A cleaning robot's right wheel hangs on a swinging arm, laid into the chassis first. This part comes down over it. Datum: robot's middle, floor; x right, y forward.

1. It stands on a curb at z 17, round an opening x 78.5 to 116.5, y -56 to 46.7. Three bosses for 2.2 mm screws, their tops also at z 17, stand beside it at x 73, y -38, at x 100, y 52.3 and at x 122, y -35. The shell above is at z 62.
2. The arm pivots at y 26, z 26, on a 27.8 mm sleeve at x 78 and a 6 mm stub at x 117, and drops 26 degrees. The chassis carries both from below: the sleeve in a hollow of the curb, the stub on a tongue 5.8 mm wide that rises to z 22.9 in line with this part's wall.
3. Raised, the wheel (58 x 16 mm, x 80 to 96) has its axle at y -24, z 29. Grit must pass.
4. The raised arm's lug, top at z 48.4, y -17, needs a stop for 5 N.
5. The arm's horn, 7 mm wide and 2 mm thick at x 113, rises to z 61. A 5 N spring runs from it at z 58 back to y -44. The horn also needs a lower stop.
6. A switch with two 2 mm holes, 6.5 mm apart, sits at x 109, y 5; a post of the shell keeps it down.
7. Cables pass outside.
8. 60,000 a year.

Since the arm is in place first, both bearings are notches open downward: the housing drops over sleeve and stub, and the mould's core forms the notches without slides. ABS with 1.5 mm walls is enough for these loads.

Over the wheel the roof is an arch of 63.5 mm, 2.75 mm clear of the tread. Its crown is flattened at z 61.8 to stay under the shell, which leaves about 1 mm of wall there. Beside the wheel, the roof's underside at z 48.4 is the arm's upper stop.

The horn comes up through a slot 3 mm wide. The slot's rear end, at y 14, stops it after 26 degrees. The spring hooks into a notched post, 3 x 6 mm at its foot: 5 N at 8 mm gives 40 / 18 = 2.2 MPa, low enough for a lasting load.

Two pegs take the switch, three lugs take screws, and a thin upright wall keeps the cables off the spring.

The part in FreeCAD (millimetres):

```python
"""Right wheel housing."""

import math

import FreeCAD as App
import Part
from FreeCAD import Vector

DRAFT = 0.6
WALL, THIN = 2, 1.5
PLAY = 0.2
CLEAR = 2.4
RECESS = 64
SWITCH_PITCH = 6.5
SWITCH_T = 5.8
DROP_PRESSED = 7
PEG = 1.9
PEG_L = 2.8
WHEEL_D = 58
ARCH_D = WHEEL_D + 5.5  # grit in the tread passes
CASE_X, PIVOT_Y, PIVOT_Z, SWING = 97, 26, 26, 26
MODULE = 0.5
LAST_MODULE = 0.6
PINION_Z, BIG_Z, SMALL_Z, LAST_Z, OUTPUT_Z = 12, 36, 12, 16, 31
STATIONS = [MODULE * ((PINION_Z + BIG_Z) + k * (SMALL_Z + BIG_Z)) / 2 for k in range(3)]
ARM = STATIONS[-1] + LAST_MODULE * (LAST_Z + OUTPUT_Z) / 2
ARM_RISE = math.asin((WHEEL_D / 2 - PIVOT_Z) / ARM)
AXLE_Y = PIVOT_Y - ARM * math.cos(ARM_RISE)
CASE_DEPTH = 15
SLEEVE_R = 13.9
STUB_D = 6
CASE_EARS, EAR_D = [(44, 17.3), (44, -17.3), (-17.3, 0)], 5
HORN_L, HORN_W = 32, 7
HOOD_IN, HOOD_OUT, HOOD_BACK, HOOD_FRONT, CURB = 78.5, 116.5, -56, 46.7, 17
HOOD_ROOF = 44.2
HOOD_STOP = PIVOT_Z + CASE_EARS[0][0] * math.sin(ARM_RISE) + CASE_EARS[0][1] * math.cos(ARM_RISE) + EAR_D / 2
HOOD_SCREWS = [(73, -38), (100, 52.3), (122, -35)]
DROPPED = math.radians(SWING) - ARM_RISE
horn_edge = lambda z: PIVOT_Y - (z - PIVOT_Z) * math.tan(DROPPED) - HORN_W / 2 / math.cos(DROPPED)  # with the wheel right down
DROP_X, DROP_Y = 109, horn_edge(HOOD_ROOF + THIN + SWITCH_T / 2 + 1.6) - DROP_PRESSED  # wheel drop switches; the lever reaches across the whole horn
SPRING_X = CASE_X + CASE_DEPTH + WALL / 2
SPRING_D = 5
SPRING_L = 66
SPRING_Y = PIVOT_Y + HORN_L * math.sin(ARM_RISE) - HORN_W / 2 / math.cos(ARM_RISE) - PLAY
SPRING_Z = PIVOT_Z + HORN_L


def lean(height, angle=DRAFT):
    return abs(height) * math.tan(math.radians(angle))


def rect(x0, x1, y0, y1, radius, z):
    if not radius:
        return Part.makePolygon([Vector(x0, y0, z), Vector(x1, y0, z), Vector(x1, y1, z), Vector(x0, y1, z), Vector(x0, y0, z)])
    r, up = radius, Vector(0, 0, 1)
    return Part.Wire([
        Part.makeLine(Vector(x0 + r, y0, z), Vector(x1 - r, y0, z)),
        Part.makeCircle(r, Vector(x1 - r, y0 + r, z), up, 270, 360),
        Part.makeLine(Vector(x1, y0 + r, z), Vector(x1, y1 - r, z)),
        Part.makeCircle(r, Vector(x1 - r, y1 - r, z), up, 0, 90),
        Part.makeLine(Vector(x1 - r, y1, z), Vector(x0 + r, y1, z)),
        Part.makeCircle(r, Vector(x0 + r, y1 - r, z), up, 90, 180),
        Part.makeLine(Vector(x0, y1 - r, z), Vector(x0, y0 + r, z)),
        Part.makeCircle(r, Vector(x0 + r, y0 + r, z), up, 180, 270),
    ])


def outline(*points):
    """A closed outline; a point given as [x, y] is the middle of an arc between its neighbours."""
    edges = []
    for before, point, after in zip(points[-1:] + points[:-1], points, points[1:] + points[:1]):
        if isinstance(point, list):
            edges.append(Part.Arc(Vector(0, *before), Vector(0, *point), Vector(0, *after)).toShape())
        elif not isinstance(after, list):
            edges.append(Part.makeLine(Vector(0, *point), Vector(0, *after)))
    return Part.Face(Part.Wire(edges))


def rise(plan, z0, z1):
    """Extrudes from z0 to z1, up or down, narrowing by the draft."""
    xa, xb, y0, y1, radius = plan
    x0, x1 = min(xa, xb), max(xa, xb)
    d = lean(z1 - z0)
    start = rect(x0, x1, y0, y1, radius, z0)
    end = rect(x0 + d, x1 - d, y0 + d, y1 - d, radius - d if radius else 0, z1)
    return Part.makeLoft([start, end], True, True)


def switch_pegs(x, y, z):
    pegs = []
    for dx in (SWITCH_PITCH / 2, -SWITCH_PITCH / 2):
        rod = Part.makeCylinder(PEG / 2, PEG_L, Vector(x + dx, y, z))
        tip = Part.makeCone(PEG / 2, 0.5, 0.7, Vector(x + dx, y, z + PEG_L))
        pegs.append(rod.fuse(tip))
    return pegs


def across(face, x0, x1):
    """Extrudes a side view (y, z) from x0 to x1."""
    return face.translated(Vector(x0, 0, 0)).extrude(Vector(x1 - x0, 0, 0))


def stadium(a, b, width, z0, z1):
    a, b = Vector(a[0], a[1], z0), Vector(b[0], b[1], z0)
    along = (b - a).normalize() * (width / 2)
    aside = Vector(-along.y, along.x, 0)
    wire = Part.Wire([
        Part.makeLine(a - aside, b - aside),
        Part.Arc(b - aside, b + along, b + aside).toShape(),
        Part.makeLine(b + aside, a + aside),
        Part.Arc(a + aside, a - along, a - aside).toShape(),
    ])
    return Part.Face(wire).extrude(Vector(0, 0, z1 - z0))


def hood_plan(side, grow, out=HOOD_OUT):
    return side * (HOOD_IN - grow), side * (out + grow), HOOD_BACK - grow, HOOD_FRONT + grow, 1.5 + grow


def hood_body(side, wall):
    """The wheel housing as a solid: its room, or grown by wall its skin."""
    low, wheel = CURB - (not wall), WHEEL_D / 2
    grow = wall + lean(CURB - low)
    radius, shoulder, top = ARCH_D / 2 + wall, wheel + 6 + wall, HOOD_ROOF + wall
    arch_back = AXLE_Y - math.sqrt(radius**2 - (shoulder - wheel)**2)
    arch_front = AXLE_Y + math.sqrt(radius**2 - (top - wheel)**2)
    over_wheel = rise(hood_plan(side, grow, CASE_X + 0.8), low, RECESS - WALL - PLAY)
    over_wheel = over_wheel.common(across(outline((-70, 0), (70, 0), (70, top), (arch_front, top), [AXLE_Y, wheel + radius], (arch_back, shoulder), (-70, shoulder)), side * 60, side * 130))
    body = rise(hood_plan(side, grow), low, HOOD_STOP + wall)
    body = body.common(across(outline((-70, 0), (70, 0), (70, top), (-5 + wall, top), (-9 + wall, HOOD_STOP + wall), (-70, HOOD_STOP + wall)), side * 60, side * 130))
    return body.fuse(over_wheel).removeSplitter()


def hood_notches(side):
    """The bearings of the arm, open downward."""
    notches = []
    for radius, x0, x1 in ((SLEEVE_R + 0.15, HOOD_IN - 3, HOOD_IN + 1), (STUB_D / 2 + 0.12, HOOD_OUT - 1, HOOD_OUT + 3)):
        notches.append(across(outline((PIVOT_Y - radius - 0.15, CURB - 1), (PIVOT_Y + radius + 0.15, CURB - 1), (PIVOT_Y + radius, PIVOT_Z), [PIVOT_Y, PIVOT_Z + radius], (PIVOT_Y - radius, PIVOT_Z)), side * x0, side * x1))
    return notches


side = 1

roof = HOOD_ROOF + THIN
anchor = SPRING_Y - SPRING_L + lean(SPRING_Z - SPRING_D / 2 - HOOD_STOP - 1)
spring_x = side * SPRING_X

hood = hood_body(side, THIN)
for x, y in HOOD_SCREWS:
    hood = hood.fuse(stadium((side * x, y), (side * min(max(x, HOOD_IN), HOOD_OUT), min(y, HOOD_FRONT)), 5.6, CURB, CURB + WALL))
hood = hood.fuse(rise((side * (HOOD_OUT - 0.5), side * (HOOD_OUT + 1.1), -40, PIVOT_Y - 2, 0), HOOD_ROOF, SPRING_Z))  # keeps the leads off the spring
hood = hood.removeSplitter()

hood = hood.cut(hood_body(side, 0))
for notch in hood_notches(side):
    hood = hood.cut(notch)
slot_y = horn_edge(roof)
hood = hood.cut(Part.makeBox(3, PIVOT_Y + 7.2 - slot_y, THIN, Vector(spring_x - 1.5, slot_y, HOOD_ROOF)))

hook = rise((spring_x - 1.5, spring_x + 1.5, anchor - 6, anchor, 0), HOOD_STOP + 1, SPRING_Z + 2.5)
hook = hook.cut(rise((spring_x - 2, spring_x + 2, anchor - 4, anchor - 2.6, 0), SPRING_Z + 3, SPRING_Z - 0.5))
hood = hood.fuse(hook)
for peg in switch_pegs(side * DROP_X, DROP_Y, roof):
    hood = hood.fuse(peg)
for x, y in HOOD_SCREWS:
    hood = hood.cut(Part.makeCylinder(CLEAR / 2, WALL, Vector(side * x, y, CURB)))

result = hood.removeSplitter()
Part.show(result)
```
